One curved guard is used twice on a toy robot's left side, in front of the shoulder and outside the forearm, held each time on two cross axles that stand 7.9 mm out of a flat mounting plane, 4 and 28 mm from the guard's inner end. On the forearm a third axle, parallel to the plane, 12 mm out from it and 4 mm below the line of the other two, enters that end by 7.9 mm and carries a cannon that may be pushed with 0.5 N, 32 mm beyond the end. At the shoulder it must screen the arm from 8 to 24 mm along its length, with 4.3 mm of room above the axles' line and 13.2 mm below; it may stand 33 mm out from the plane, all axles are 4.7 mm over the tips with 1.8 mm arms, and 120,000 a year are needed for indoor use.

Using one shape in both places saves a mould, so every fixing must suit both. I mould it in ABS, as a skin about 1.3 mm thick on a solid rail.

The rail has cross sockets at 4 and 28 mm, which hold the guard without letting it turn, and two 5.0 mm pin holes between them. A thickened seat beside the rail has the 8 mm deep socket for the cannon. A push of 0.5 N at 32 mm puts only 16 N mm on it.

The guard is 39 mm long, so it covers the arm and runs past it. The skin curves outward and down to 24 mm from the mounting plane and stays inside the room above and below. Its far edge is hollowed, and shallow grooves decorate it. Only two of them are short grooves, which leave at least 0.75 mm of ABS over the socket at 28 mm. A third, farther from the mounting plane, would cross the tight inner end of that socket and leave only 0.35 mm over it, where the plain skin leaves 0.65 mm. There is also an upright pin boss in a scoop.

The parting follows the lower edge of the skin. Side cores form the rail's holes and the cannon's socket.

The model, in CadQuery:

```python
"""Fairing left."""

import math
import cadquery as cq

U = 8
DRAFT = 0.6
SLOPE = math.tan(math.radians(DRAFT))
WALL = 1.2
BEAM_W, BEAM_H = 7.4, 7.8
HOLE = 4.9
AXLE, AXLE_ARM, AXLE_TIGHT = 4.7, 1.8, 0.06
CANNON_AT = (-U, -U / 2)  # y, z of the cannon's axle, beside and below the rail
FAIRING_L, FAIRING_FRONT, FAIRING_HEM = 39, -19.7, -12.5
FAIRING_ARC = [(0, 3.7), (-11, -0.1), (FAIRING_FRONT, -9.5)]
FAIRING_BOSS, FAIRING_SCOOP, FAIRING_SCOOP_Z, FAIRING_BOSS_Z = (12, -16), 8.2, -5.5, -13
FAIRING_HOLES = [4, 12, 20, 28]
FAIRING_EDGE, FAIRING_RIM = [(FAIRING_L, 1), (31.5, -6.5), (26.3, -16.4)], 1.2
BELOW = (0, 0, -1)
ABOVE = (0, 0, 1)


def drafted(d, length, side=ABOVE):
    """A post, or the core of a hole, d across at z = 0 and narrowing away from it."""
    cone = cq.Solid.makeCone(d / 2, d / 2 - SLOPE * length, length, cq.Vector(0, 0, 0), cq.Vector(*side))
    return cq.Workplane(obj=cone)


def cross_socket(depth):
    """A hole that grips a cross axle, from its mouth at z = 0 down."""
    grow = 2 * SLOPE * depth - AXLE_TIGHT
    arm = cq.Workplane("XY").rect(U, AXLE_ARM + grow).extrude(-depth, taper=DRAFT)
    return (
        arm.union(arm.rotate((0, 0, 0), (0, 0, 1), 90))
        .intersect(drafted(AXLE + grow, depth, BELOW))
    )


def fairing_body(inset):
    """All that lies under the fairing's skin, or under a surface that much inside it."""
    (_, top), (y1, z1), (y2, z2) = FAIRING_ARC
    return (
        cq.Workplane("YZ", origin=(-U, 0, 0))
        .moveTo(0, top - inset)
        .threePointArc((y1 + 0.55 * inset, z1 - 0.83 * inset), (y2 + inset, z2 - 0.5 * inset))
        .lineTo(y2 + inset - 0.3, -3 * U)
        .lineTo(U, -3 * U)
        .lineTo(U, top - inset)
        .close()
        .extrude(FAIRING_L + 3 * U)
    )


def rail_holes():
    """Two pin holes between two cross holes, all opening toward +Y."""
    holes = [cross_socket(U), *2 * [drafted(HOLE + 0.1, U, BELOW)], cross_socket(U)]
    return [
        hole.rotate((0, 0, 0), (1, 0, 0), -90).translate((x, U / 2, 0))
        for x, hole in zip(FAIRING_HOLES, holes)
    ]


def make_fairing_left():
    """A curved panel on a rail of holes along Y; it serves as shoulder guard and as forearm cover.

    X counts from the inner end and Z from the line of the two axles; the mounting plane is at y = 4, and the guard stands out from it toward -Y.
    """
    rail, (boss_x, boss_y) = BEAM_H / 2, FAIRING_BOSS
    piece = (
        cq.Workplane("XY", origin=(0, 0, FAIRING_HEM))
        .moveTo(*FAIRING_EDGE[-1])
        .lineTo(boss_x + 2, -18.6)
        .lineTo(U, FAIRING_FRONT - 1)
        .lineTo(0, FAIRING_FRONT - 1)
        .lineTo(0, rail)
        .lineTo(FAIRING_L, rail)
        .lineTo(*FAIRING_EDGE[0])
        .threePointArc(FAIRING_EDGE[1], FAIRING_EDGE[2])
        .close()
        .extrude(3 * U)
        .cut(fairing_body(1.3))
    )
    notch = cq.Workplane("XY").box(U, U, U).translate((1.5 * U, FAIRING_FRONT, FAIRING_ARC[2][1] - U / 2))
    piece = piece.cut(notch)

    # The rail, and the socket for the cannon's axle beside it.
    bar_l = FAIRING_HOLES[-1] + rail
    bar = (
        cq.Workplane("XY", origin=(bar_l / 2, 0, rail))
        .rect(bar_l, BEAM_H)
        .extrude(-BEAM_H, taper=DRAFT)
    )
    bar_profile = (
        cq.Workplane("XZ")
        .moveTo(FAIRING_HOLES[-1] / 2 - U / 2, 0)
        .slot2D(FAIRING_HOLES[-1] + U + BEAM_W, BEAM_W)
        .extrude(U, both=True)
        .moveTo(0, 0)
        .rect(FAIRING_HOLES[-1] + BEAM_W / 2, U, centered=False)
        .extrude(U, both=True)
    )
    piece = piece.union(bar.intersect(bar_profile))
    seat = (
        cq.Workplane("XY", origin=(0.1 + (U + 1) / 2, CANNON_AT[0] - 3.6 + (U + 1) / 2, rail))
        .rect(U + 1, U + 1)
        .extrude(-2 * U, taper=DRAFT)
    )
    seat_profile = (
        cq.Workplane("YZ", origin=(0, *CANNON_AT))
        .circle(3.4)
        .extrude(2 * U)
        .polyline([(-3.4, 0), (U, 0), (U, U), (-3.6, U)])
        .close()
        .extrude(2 * U)
    )
    piece = piece.union(seat.intersect(seat_profile))

    # The upright pin boss at the bottom of its scoop.
    scoop_wall = drafted(FAIRING_SCOOP + 2.4, rail - FAIRING_SCOOP_Z + WALL, BELOW)
    scoop = cq.Workplane(obj=cq.Solid.makeCone(FAIRING_SCOOP / 2, FAIRING_SCOOP / 2 + 0.2, 2 * U))
    boss = drafted(BEAM_W - 0.4, FAIRING_SCOOP_Z - FAIRING_BOSS_Z, BELOW)
    piece = (
        piece.union(scoop_wall.translate((boss_x, boss_y, rail)))
        .intersect(fairing_body(0))
        .cut(scoop.translate((boss_x, boss_y, FAIRING_SCOOP_Z)))
        .union(boss.translate((boss_x, boss_y, FAIRING_SCOOP_Z)))
        .cut(drafted(HOLE + 0.1, U).translate((boss_x, boss_y, FAIRING_BOSS_Z)))
    )
    for hole in rail_holes():
        piece = piece.cut(hole)
    piece = piece.cut(cross_socket(U).rotate((0, 0, 0), (0, 1, 0), -90).translate((0, *CANNON_AT)))

    # A groove that sets off the rim of the hollow edge.
    edge = cq.Edge.makeThreePointArc(*[cq.Vector(x, y, 0) for x, y in FAIRING_EDGE])
    center, radius = edge.arcCenter(), edge.radius()
    groove = (
        cq.Workplane("XY", origin=(center.x, center.y, -U))
        .circle(radius + FAIRING_RIM + 0.7)
        .circle(radius + FAIRING_RIM)
        .extrude(2 * U)
    )
    piece = piece.cut(groove.cut(fairing_body(0.25)))

    # Two short grooves and a dimple in the skin; a third groove would thin it over the inner end of the last socket.
    marks = (
        cq.Workplane("XY")
        .pushPoints([(26, -0.4 - 1.1), (26, -0.4 + 1.1)])
        .slot2D(9, 1)
        .moveTo(U, -0.5)
        .circle(1.7)
        .extrude(U)
    )
    return piece.cut(marks.cut(fairing_body(0.3)))


result = make_fairing_left()
```
